Inside a lifting column, this piece ties two rail blocks and a screw nut to a spar pivot outside. Datum: column axis at pivot height; y runs backward, z up.
- Rail blocks: faces at y = 0, M5 threads at ±16 mm around z = ±65.
- A 16 mm lift screw runs at y = 17. Its nut enters from below with a spigot 24 x 28 mm and two M5 screws at x = ±17.5.
- Column: 70 mm wide inside. From y = 25.5 backward, screw ports in its corners leave only 51 mm. Its rear wall, y = 35 to 40, has a 31 mm slot whose middle 20 mm is covered by a fixed strip, which stands out to y = 49.
- Pivot: seats at y = 56.4, M6 screws at x = ±18.5, z = ±22.
- Right side: a chain end with M3 screws at y = 8, z = -70 and -60. Its 3 mm lead leaves beside the strip at z = -39. The chain needs 9 mm to the wall.
- Left side: an 8 x 3 mm magnet at y = 12, z = 0.
- Load: 1,000 N down at y = 150. 100 a year.

The load sits 133 mm behind the screw, so it twists the carriage with 133 N m. The rail blocks, 130 mm apart, answer with about 1,020 N each. I mill body and lugs from one bar of 6061. The body, 48 x 33.5 x 200 mm, ties both blocks together and leaves 11 mm beside it for the chain.

The tight place is the slot. Each lug has only 4.3 mm of width there, between the strip and the slot's edge, so I make the lugs 62 mm high. Together they have 5,500 mm3 of section modulus, and 117 N m gives 21 MPa. Outside the wall they widen to 13.3 mm, enough for the M6 threads.

The screw passes through an 18 mm bore, and the nut's seat is 24 mm. The rail-block screws are sunk from behind. The lower two counterbores cut 0.75 mm into the nut's seat near its top, and there the screw heads overlap a square-ended spigot by 0.1 mm, which keeps the nut from seating. So I ask the nut's designer for a chamfer of 2 mm x 45 degrees on the spigot's end. It clears the heads by 0.75 mm; a chamfer of 1 mm leaves 0.2 mm, less than the 0.25 mm that the screws can shift in their holes. A side pocket and a 3.5 mm hole lead the cable out, and the chain end sits in a seat 1.5 mm deep. Everything is cut from straight directions on a mill.

CAD program (build123d, mm):

```python
"""Lift carriage. Runs inside the column; two lugs pass either side of the slot strip, and widen outside. The origin lies at the pivot's height."""

import math
from build123d import *

UP = (0, 0, 1)
DOWN = (0, 0, -1)
LEFT = (-1, 0, 0)
RIGHT = (1, 0, 0)
BACK = (0, 1, 0)
SIDES = (-1, 1)
PITCH = {3: 0.5, 4: 0.7, 5: 0.8, 6: 1, 8: 1.25, 10: 1.5, 12: 1.75}
CLEARANCE = {3: 3.4, 4: 4.5, 5: 5.5, 6: 6.6, 8: 9, 10: 11, 12: 13.5}
HEAD = {3: 5.5, 4: 7, 5: 8.5, 6: 10, 8: 13, 10: 16, 12: 18}
LEAD_IN = 0.5
COLUMN = 80
SLOT_W = 31
STRIP_W = 20
SCREW_Y = 17
SCREW_D = 16
RUNNER_Z, RUNNER_HOLE, CARRIAGE_W, CARRIAGE_D, CARRIAGE_Z = 65, 16, 48, 33.5, (-110, 90)
LUG_L, LUG_Y, LUG_PLAY = 62, 56.4, 0.7
RUNNER_SCREWS = [(s * RUNNER_HOLE, c * RUNNER_Z + t * RUNNER_HOLE) for c in SIDES for s in SIDES for t in SIDES]
LIFT_NUT_D = 24
LIFT_NUT_L = 28  # the spigot's end needs a 2 mm chamfer, to clear the lower runner screws' heads
LIFT_NUT_BOLT = 17.5
DRUM_BOLTS = [(s * 18.5, t * 22) for s in SIDES for t in SIDES]
MAGNET = (8, 3)
LIMIT_Y = 12
CHAIN_H = 8
CHAIN_R = 18
CHAIN_Z = -76
CHAIN_HOLES = [(8, 6), (8, 16)]
CHAIN_END_L = 22
CHAIN_END_Y = (3.5, CHAIN_R + CHAIN_H / 2)
CHAIN_SEAT = 1.5
CHAIN_SEAT_PLAY = 0.3
CORD_X, CORD_Z, CORD_HOLE, CORD_POCKET_Y, CORD_POCKET_W, CORD_POCKET_DEPTH = (STRIP_W + SLOT_W) / 4, -39, 3.5, (18.5, 27), 7, 13.5


def tan(degrees):
    return math.tan(math.radians(degrees))


def at(point, way=UP, across=None):
    """A place whose z points along way."""
    return Plane(point, x_dir=across, z_dir=way).location


def front(y=0):
    """A plane for x and z; extrusions run toward -y."""
    return Plane.XZ.offset(-y)


def side(x=0):
    """A plane for y and z; extrusions run toward +x."""
    return Plane.YZ.offset(x)


def outline(plane, corners):
    """A polygon; a third number rounds that corner."""
    with BuildSketch(plane) as sketch:
        Polygon(*[c[:2] for c in corners], align=None)
        for u, v, r in (c for c in corners if len(c) > 2 and c[2]):
            fillet(sketch.vertices().sort_by_distance((u, v, 0))[0], r)
    return sketch.sketch


def panel(plane, u, v, r=0):
    return outline(plane, [(u[0], v[0], r), (u[1], v[0], r), (u[1], v[1], r), (u[0], v[1], r)])


def oblong(plane, a, b, width):
    with BuildSketch(plane) as sketch:
        with Locations(((a[0] + b[0]) / 2, (a[1] + b[1]) / 2)):
            SlotCenterToCenter(math.dist(a, b), width, rotation=math.degrees(math.atan2(b[1] - a[1], b[0] - a[0])))
    return sketch.sketch


def both(size):
    return -size / 2, size / 2


def slab(x, y, z, mode=Mode.ADD):
    with Locations((sum(x) / 2, sum(y) / 2, sum(z) / 2)):
        Box(abs(x[1] - x[0]), abs(y[1] - y[0]), abs(z[1] - z[0]), mode=mode)


def sink(places, out, steps):
    """Holes of (diameter, depth) steps, sunk at the places into a face that looks toward out."""
    corners = [(0, 0, 0), *[(d / 2, 0, -depth) for d, depth in steps]] + ([(0, 0, -steps[-1][1])] if steps[-1][0] else [])
    cutter = Solid.revolve(Face(Wire.make_polygon(corners)), 360, Axis.Z)
    add([at(p, out) * cutter for p in places], mode=Mode.SUBTRACT)


def hole(places, out, d, depth, lead=0):
    sink(places, out, ([(d + 2 * lead, 0), (d, lead)] if lead else [(d, 0)]) + [(d, depth)])


def tapped(places, out, m, depth, pitch=None):
    """A blind thread; the drill goes two and a half pitches deeper."""
    pitch = pitch or PITCH[m]
    core, floor = round(m - pitch + 0.01, 1), depth + 2.5 * pitch
    sink(places, out, [(m, 0), (m, depth), (core, depth), (core, floor), (0, floor + core / 2 / tan(70))])


def counterbored(places, out, m, head_depth, depth):
    sink(places, out, [(HEAD[m] + 1, 0), (HEAD[m] + 1, head_depth), (CLEARANCE[m], head_depth), (CLEARANCE[m], depth)])


def on_y(points, y):
    return [(x, y, z) for x, z in points]


def on_x(points, x):
    return [(x, y, z) for y, z in points]


CHAIN_CARRIAGE_SCREWS = [(y, CHAIN_Z + z) for y, z in CHAIN_HOLES]


def chain_flange(x, z=0, play=0):
    """The outline of a chain connector's flange, or of its seat."""
    return panel(side(x), (CHAIN_END_Y[0] - play, CHAIN_END_Y[1] + play), (z - play, z + CHAIN_END_L + play), 3)


with BuildPart() as part:
    extrude(panel(front(CARRIAGE_D), both(CARRIAGE_W), CARRIAGE_Z, 2), CARRIAGE_D)
    for s in SIDES:
        extrude(panel(front(LUG_Y), sorted((s * (STRIP_W / 2 + LUG_PLAY), s * CARRIAGE_W / 2)), both(LUG_L), 2), LUG_Y - CARRIAGE_D)
        slab((s * (SLOT_W / 2 - 0.5), s * CARRIAGE_W), (CARRIAGE_D, COLUMN / 2 + LUG_PLAY), CARRIAGE_Z, Mode.SUBTRACT)
    sink([(0, SCREW_Y, CARRIAGE_Z[0])], DOWN, [(LIFT_NUT_D + 1, 0), (LIFT_NUT_D, LEAD_IN), (LIFT_NUT_D, LIFT_NUT_L + 1), (SCREW_D + 2, LIFT_NUT_L + 1), (SCREW_D + 2, CARRIAGE_Z[1] - CARRIAGE_Z[0])])
    tapped([(s * LIFT_NUT_BOLT, SCREW_Y, CARRIAGE_Z[0]) for s in SIDES], DOWN, 5, 13.5)
    counterbored(on_y(RUNNER_SCREWS, CARRIAGE_D), BACK, 5, CARRIAGE_D - 14, CARRIAGE_D)
    hole(on_y(DRUM_BOLTS, LUG_Y), BACK, 6, LUG_Y - COLUMN / 2)
    hole([(-CARRIAGE_W / 2, LIMIT_Y, 0)], LEFT, MAGNET[0] + 0.1, MAGNET[1])
    extrude(oblong(side(CARRIAGE_W / 2), *[(y, CORD_Z) for y in CORD_POCKET_Y], CORD_POCKET_W), -CORD_POCKET_DEPTH, mode=Mode.SUBTRACT)
    hole([(CORD_X, CARRIAGE_D, CORD_Z)], BACK, CORD_HOLE, CARRIAGE_D - CORD_POCKET_Y[1], LEAD_IN)
    extrude(chain_flange(CARRIAGE_W / 2, CHAIN_Z, CHAIN_SEAT_PLAY), -CHAIN_SEAT, mode=Mode.SUBTRACT)
    tapped(on_x(CHAIN_CARRIAGE_SCREWS, CARRIAGE_W / 2 - CHAIN_SEAT), RIGHT, 3, 7)

result = part.part
```
